At the centre of a six-rotor cargo drone, this part and an upper half grip the six arms. Measured from the point where the arms' axes meet, the 40 mm carbon tubes lie level, 60 degrees apart, and begin 42 mm out; each has a 4.1 mm hole in its underside at 64 mm. The upper half brings down eighteen M4 screws: six midway between arms at 51 mm radius, and two per arm at 78 mm out and 24.5 mm to either side. A plastic belly shell hangs from four M4 screws, also at 51 mm radius, 30 degrees either side of the two arms that point left and right; its pillars meet the hub 23 mm below the arms' axes. Wires from all six tubes must turn upward in the middle. One rotor can pull up with 129 N at 850 mm. The arms must share one plane, and 300 are needed a year.

The tube seats decide this part. At its edge, 85 mm out, one arm brings 129 N x 0.765 m = 99 N m, and the seat holds the tube over 43 mm. I mill it from 6061 plate and cut all six seats in one set-up, so that the arms lie in one plane.

The top face stops 0.5 mm below the arms' axes. With the same on the upper half, a 1 mm gap remains and the halves squeeze the tubes, not each other.

An 84 mm well through the middle gives the wires room to turn. Between the seats I mill the underside away to a 12.5 mm flange, which saves weight and still holds 9 mm of M4 thread. The shell's screws share the inner screw holes, tapped from below.

Under each tube a hole 0.02 mm under size takes a 4 mm dowel, which enters the tube's own hole and stops it from turning or pulling out.

The part in CadQuery (millimetres):

```python
"""Lower hub."""

import math
import cadquery as cq

PITCH = {2.5: 0.45, 3: 0.5, 4: 0.7, 6: 1}
SMALL_LEAD = 0.4  # lead-in of the dowel holes
PIN_PRESS = 0.02  # a dowel's hole is reamed this much under size
ARMS = [60 * k for k in range(6)]
TUBE_D = 40
HUB_R, HUB_W, HUB_H, HUB_GAP, HUB_WELL, HUB_FILLET = 85, 58, 23, 1, 84, 8
HUB_ROOT_BOLT = 51
HUB_TIP_BOLT = (78, 24.5)
HUB_PIN_R = 64
HUB_PIN_D = 4
HUB_TAP = 9
HUB_RELIEF_R, HUB_RELIEF_Y, HUB_RELIEF_FILLET, HUB_FLANGE = 57, 19, 6.5, 13  # between the tube seats the hub is milled down to a flange


def turned(x, y, angle):
    c, s = math.cos(math.radians(angle)), math.sin(math.radians(angle))
    return (x * c - y * s, x * s + y * c)


ROOT_BOLTS = [turned(HUB_ROOT_BOLT, 0, a + 30) for a in ARMS]
TIP_BOLTS = [turned(HUB_TIP_BOLT[0], s * HUB_TIP_BOLT[1], a) for a in ARMS for s in (1, -1)]
BELLY_SCREWS = [turned(HUB_ROOT_BOLT, 0, a) for a in (30, 150, 210, 330)]
PINS = [turned(HUB_PIN_R, 0, a) for a in ARMS]


def hub_relief():
    """Between two tube seats, on the x axis."""
    half = lambda r: r * math.tan(math.radians(30)) - HUB_RELIEF_Y / math.cos(math.radians(30))
    return (
        cq.Workplane("XY", origin=(0, 0, -HUB_FLANGE))
        .polyline([(r, s * half(r)) for r, s in ((HUB_RELIEF_R, 1), (HUB_RELIEF_R, -1), (HUB_R + 15, -1), (HUB_R + 15, 1))])
        .close()
        .extrude(-HUB_H)
        .edges("|Z")
        .fillet(HUB_RELIEF_FILLET)
    )


def hub_star():
    points = []
    for a in ARMS:
        points += [
            turned(HUB_R, -HUB_W / 2, a),
            turned(HUB_R, HUB_W / 2, a),
            turned(HUB_W / 2 / math.sin(math.radians(30)), 0, a + 30),  # where two arms meet
        ]
    radius = lambda e: math.hypot(e.Center().x, e.Center().y)
    return (
        cq.Workplane("XY", origin=(0, 0, -HUB_GAP / 2))
        .polyline(points)
        .close()
        .extrude(-(HUB_H - HUB_GAP / 2))
        .edges("|Z")
        .filter(lambda e: radius(e) < HUB_R)
        .fillet(HUB_FILLET)
        .edges("|Z")
        .filter(lambda e: radius(e) > HUB_R)
        .fillet(3)
    )


well = cq.Workplane("XY").circle(HUB_WELL / 2).extrude(-2 * HUB_H)
tube = cq.Workplane("YZ", origin=(30, 0, 0)).circle(TUBE_D / 2).extrude(HUB_R)
relief = hub_relief()

hub = hub_star().cut(well)
for a in ARMS:
    hub = hub.cut(tube.rotate((0, 0, 0), (0, 0, 1), a))
    hub = hub.cut(relief.rotate((0, 0, 0), (0, 0, 1), a + 30))

top = cq.Workplane("XY", origin=(0, 0, -HUB_GAP / 2))
belly = cq.Workplane(cq.Plane(origin=(0, 0, -HUB_H), xDir=(1, 0, 0), normal=(0, 0, -1)))

hub = (
    hub.copyWorkplane(top)
    .pushPoints(ROOT_BOLTS + TIP_BOLTS)
    .hole(4 - PITCH[4])
    .copyWorkplane(top)
    .pushPoints(ROOT_BOLTS + TIP_BOLTS)
    .hole(4, HUB_TAP)
    .copyWorkplane(belly)
    .pushPoints(BELLY_SCREWS)
    .hole(4, HUB_TAP)
    .copyWorkplane(belly)
    .pushPoints(PINS)
    .cskHole(HUB_PIN_D - PIN_PRESS, HUB_PIN_D + 2 * SMALL_LEAD, 90)  # the dowel is pressed until the ram lands on this face
)

result = hub
```
